If the limit switches fail, a climbing carriage must meet a solid stop on each of its two posts.

Datum: the post's outer side face, and the level where travel must end.

- The post is 70 mm deep, with a 2 mm wall. Behind the wall, on the centre line, a 6 mm thick sleeve has M6 threads 12 and 36 mm above the stop level.
- The carriage presents a 6 mm rubber sheet over the edge of a steel plate. That edge lies 7 to 13 mm out from the post's face.
- A lever on the carriage passes 16 mm out from the face. Stop and screw heads must stay inside that.
- Upward push: 2.2 kN on each stop.
- Mortar splashes. 600 a year.

The thickness has a narrow window. Less than 7 mm would miss the carriage's plate edge altogether. More than about 12.7 mm, with a 3.3 mm button head on top, would meet the lever. I take 12 mm, which covers 5 mm of the edge and leaves 0.7 mm to the lever.

The stop is a block of S235 flat bar, 40 mm wide and sawn to 50 mm. Its lower end is the stop face. Two 6.6 mm holes match the sleeve's threads, and M6 x 20 screws pass through block, post wall and sleeve. In shear they see 2.2 kN over 2 x 20 mm², about 55 MPa.

It is screwed on, not welded, so that the same two screws also hold the sleeve in the post. It is zinc plated.

The part in CadQuery (millimetres):

```python
"""Striker.

The stop face is at z = 0. x runs along the post's depth and y through the thickness; the origin is in the middle of both, 6 mm out from the post's face."""

import cadquery as cq

CLEAR = {3: 3.4, 4: 4.5, 5: 5.5, 6: 6.6, 8: 9, 10: 11, 12: 13, 16: 18}  # clearance holes, up to M10 those of ISO 273 medium
STRIKER, STRIKER_HOLES = (40, 12, 50), (12, 36)

striker = (
    cq.Workplane("XY")
    .box(*STRIKER, centered=(True, True, False))
    .cut(
        cq.Workplane("XZ")
        .pushPoints([(0, up) for up in STRIKER_HOLES])
        .circle(CLEAR[6] / 2)
        .extrude(STRIKER[1], both=True)
    )
)

result = striker
```
